Behind a robot's motor tower, plugs and leads lie on the turning deck. They need a splash-tight housing (IP64) that a fitter can open.

- Datum: the turning axis and the deck's top; x runs backward.
- The tower is 94 mm wide to each side and ends at x = 88.
- The deck has M6 threads at (12, ±186) and (84, ±168). Its edge behind x = −16 has a radius of 212 mm, and ahead of that 220 mm.
- Fixed covers begin 36 mm below the deck's top. The housing turns over them.
- The plug block is sealed to IP67, covers x = 101 to 198 and is 37 mm high; its plugs reach 66 mm to each side. A setting gauge stands at (117, −52). Both are reached from above, under a flat screwed cover that also carries a socket on four M4 screws.
- Leads leave forward beside the tower: an M32 gland on the −y side, a 52 × 56 mm flanged gland on the +y side.
- 1,500 a year.

The housing wraps round the tower on three sides, carries threads on several faces and follows a round deck. Folded sheet would need welded corners and many inserts. At 1,500 a year a sand casting in A356 gives the shape in one piece, with walls of 5 mm.

It is open in front, so it slides on from behind. Its skirt continues the deck's 220 mm radius at the sides, reaches back to x = 265 and ends 33 mm below the deck's top, 3 mm above the fixed covers.

The roof falls backward by 19°. It is 7 mm thick to give the cover's M5 and the socket's M4 screws their threads. The opening is about 114 × 156 mm at its narrowest, which clears the plugs by some 12 mm on each side and includes the gauge.

Both glands sit 126 mm from the middle, so the flanged one clears the tower by 6 mm. The front wall is 10 mm thick and is milled to about 8 at their seats. Four bosses take the deck screws.

For IP64 the hood is closed all round. With only a roof and a skirt it would stand 7 mm clear of the deck, round the tower and at its front ends, and behind the deck's edge it would be open below, up to 59 mm wide, so water and dust would get in. So a 5 mm wall comes down round the tower and across both front ends, to 3 mm above the deck, and a 5 mm floor reaches in from the skirt to 2 mm from the deck's edge. A sand core forms the room above the floor.

Neutral-curing silicone fills these gaps. A bead is laid on the deck where the walls and the four bosses come down. The hood slides on 35 mm above its seat, where its wall passes 1 mm over the plug block, and is let down on the bead. Then the seams at the front ends are filled from outside, and the joint round the deck's edge from below, with the deck turned half round, where no cover is in the way. That joint is smoothed flush, since the covers pass 3 mm under it. To lift the hood off, the silicone must be cut; for the plugs and the gauge a fitter only takes off the cover.

Two things are asked of the cover's designer. One is a gasket of the cover's outline, of closed-cell foam 3 mm thick, which sleeves at the screws let down to 2 mm. The other is a hole for a fifth M5 screw, beside the opening's front corner on the −y side: it holds the cover down there, 176 mm across from a screw of the socket. Screws that pass through the roof or the front wall take thread sealant. The first hood is to be tried for IP64 on its deck, with cover and glands fitted.

The model, in CadQuery:

```python
"""Hood. x and y are measured from the turning axis; the deck's top lies at z = 385."""

import math
import cadquery as cq


def polar(r, angle, centre=(0, 0)):
    return centre[0] + r * math.cos(math.radians(angle)), centre[1] + r * math.sin(math.radians(angle))


def oblong(u0, u1, v0, v1, r):
    """A rounded rectangle, as the four circles that an outline is laid round."""
    return [(u0 + r, v0 + r, r), (u1 - r, v0 + r, r), (u1 - r, v1 - r, r), (u0 + r, v1 - r, r)]


def grown(circles, by):
    return [(u, v, r + by) for u, v, r in circles]


DRAFT = 1.5
DECK_R = 220
DECK_REAR_R = 212
SEAL_GAPS = (3, 2)  # for silicone: over the deck's top, and round its edge
DECK_UNDER = 352
DECK_TOP = 385
DECK_LIP = 397
HOOD_SEAM = -14
TOWER_HALF = 94
TOWER_REAR = 88
HOOD_FIXING = [(u, way * v) for u, v in ((12, 186), (84, 168)) for way in (-1, 1)]
HOOD_WALL, HOOD_FRONT, HOOD_PEAK, HOOD_SLOPE, GLAND_Y, GLAND_Z = 5, 50, 463, 19, 126, 427
HOOD_SKIRT = [(0, 0, DECK_R), (220, -70, 45), (220, 70, 45)]
HOOD_WEDGE = [(HOOD_FRONT + 10, -145, 10), (140, -125, 30), (222, -68, 35), (222, 68, 35), (140, 125, 30), (HOOD_FRONT + 10, 145, 10)]
COVER_FIXING = [(u, way * v) for u, v in ((24, 128), (196, 56)) for way in (-1, 1)] + [(57, -88)]  # the last holds the gasket down across from the socket
TOOL_SOCKET_SPOT, TOWER_GAP = (92, 108), 4
TOOL_SOCKET_FEET = [(u, v) for u in (-35, 35) for v in (-20, 20)]  # Han 6 B surface housing: 70 x 40
CONDUIT_BORE = 36
CONDUIT_FLANGE, CONDUIT_FIXING = oblong(-26, 26, -28, 28, 6), [(u, v) for u in (-19, 19) for v in (-23, 23)]
SEAT_RUN_OUT = 3  # the conduit's seat is open toward the tower
CONDUIT_SEAT = [(GLAND_Y + u - (u < 0) * SEAT_RUN_OUT, GLAND_Z + v, r) for u, v, r in grown(CONDUIT_FLANGE, 1)]


def tangents(circles):
    """For each circle of an anticlockwise outline: the angles at which the outline meets and leaves it."""
    leave = [math.degrees(math.atan2(b[1] - a[1], b[0] - a[0]) - math.acos((a[2] - b[2]) / math.dist(a[:2], b[:2]))) for a, b in zip(circles, circles[1:] + circles[:1])]
    return [(meet, meet + (go - meet) % 360) for meet, go in zip(leave[-1:] + leave, leave)]


def banded(workplane, circles):
    """The outline of a band laid round circles (u, v, r)."""
    for i, (c, (meet, go)) in enumerate(zip(circles, tangents(circles))):
        start, middle, end = [polar(c[2], angle, c) for angle in (meet, (meet + go) / 2, go)]
        workplane = workplane.lineTo(*start) if i else workplane.moveTo(*start)
        workplane = workplane.threePointArc(middle, end)
    return workplane.close()


def slab(start, end, circles, draft=0):
    """An outline extruded along z, narrowing by draft."""
    return banded(cq.Workplane("XY", origin=(0, 0, start)), circles).extrude(end - start, taper=draft)


def bores(plane, spots, d, depth):
    """Round holes, sunk by depth along the plane's normal."""
    return cq.Workplane(plane).pushPoints(spots).circle(d / 2).extrude(depth)


slope = math.radians(HOOD_SLOPE)
HOOD_TOP = cq.Plane(
    origin=(HOOD_FRONT, 0, HOOD_PEAK),
    xDir=(math.cos(slope), 0, -math.sin(slope)),
    normal=(math.sin(slope), 0, math.cos(slope)),
)


def hood_body(wall):
    """The hood's outside, or with a wall the room under it."""
    wedge = slab(DECK_UNDER + 8, HOOD_PEAK + 5, grown([(u + (5 if wall and u < 100 else 0), v, r) for u, v, r in HOOD_WEDGE], -wall), 1)
    half = TOWER_HALF + TOWER_GAP + 1 + wall
    notch = slab(HOOD_PEAK + 5, DECK_UNDER, oblong(-50, TOWER_REAR + TOWER_GAP + 2 + wall, -half, half, 8 + wall), 1)

    # the room leaves a floor, and walls toward the tower and in front
    skirt = slab(DECK_UNDER + wall, DECK_LIP - wall, grown(HOOD_SKIRT, -wall), DRAFT).faces(">Z").edges().fillet(7 - wall)
    seam = cq.Plane(origin=(HOOD_SEAM + wall, 0, DECK_UNDER), xDir=(0, 1, 0), normal=(1, 0, -0.03))
    behind = cq.Workplane(seam).rect(1000, 1000).extrude(-300)
    above = cq.Workplane(HOOD_TOP).workplane(offset=-1.4 * wall).rect(1000, 1000).extrude(200)
    return skirt.cut(behind).union(wedge).cut(notch).cut(above)


def hood_casting():
    # room for the deck and its silicone
    deck = cq.Workplane("XY", origin=(0, 0, DECK_UNDER)).circle(DECK_REAR_R + SEAL_GAPS[1]).extrude(DECK_TOP + SEAL_GAPS[0] - DECK_UNDER)
    # service opening over the leads' plugs and the setting gauge
    opening = slab(HOOD_PEAK, DECK_TOP, oblong(101, 218, -80, 80, 8), 2)
    bosses = cq.Workplane("XY", origin=(0, 0, DECK_LIP - 2)).pushPoints(HOOD_FIXING).circle(11).extrude(DECK_TOP - DECK_LIP + 2, taper=3)
    return hood_body(0).cut(hood_body(HOOD_WALL)).cut(deck).cut(opening).union(bosses)


TOOL_SOCKET_FIXING = [(TOOL_SOCKET_SPOT[0] + u, TOOL_SOCKET_SPOT[1] + v) for u, v in TOOL_SOCKET_FEET]

hood = hood_casting()
hood = hood.cut(banded(cq.Workplane("YZ", origin=(HOOD_FRONT - 1, 0, 0)), CONDUIT_SEAT).extrude(4))

# screw seats and fixing holes
hood = hood.cut(bores(cq.Plane.named("XY", (0, 0, DECK_LIP)), HOOD_FIXING, 14, -4))
hood = hood.cut(bores(cq.Plane.named("XY", (0, 0, DECK_LIP - 4)), HOOD_FIXING, 6.6, DECK_TOP - DECK_LIP + 4))

# gland face, gland thread and conduit hole
front = cq.Plane.named("YZ", (HOOD_FRONT, 0, 0))
seat = cq.Plane.named("YZ", (HOOD_FRONT + 3, 0, 0))
hood = hood.cut(bores(front, [(-GLAND_Y, GLAND_Z)], 46, 3))
hood = hood.cut(bores(seat, [(-GLAND_Y, GLAND_Z)], 32, 12))
hood = hood.cut(bores(seat, [(GLAND_Y, GLAND_Z)], CONDUIT_BORE + 1, 12))

# conduit screws: M4, tapped, with the core drilled three pitches deeper
d, depth, pitch = 4, 11, 0.7
core, drilled = d - pitch, depth + 3 * pitch
screw = (
    cq.Workplane("XY")
    .polyline([(0, 0), (0, d / 2), (depth, d / 2), (depth, core / 2), (drilled, core / 2), (drilled + core * 0.18, 0)])
    .close()
    .revolve(360, (0, 0, 0), (1, 0, 0))
)
for u, v in CONDUIT_FIXING:
    hood = hood.cut(screw.translate((HOOD_FRONT + 3, GLAND_Y + u, GLAND_Z + v)))

# threads in the sloping top, for the cover and the tool socket
hood = hood.cut(bores(HOOD_TOP, COVER_FIXING, 5, -1.4 * HOOD_WALL))
hood = hood.cut(bores(HOOD_TOP, TOOL_SOCKET_FIXING, 4, -1.4 * HOOD_WALL))

result = hood
```
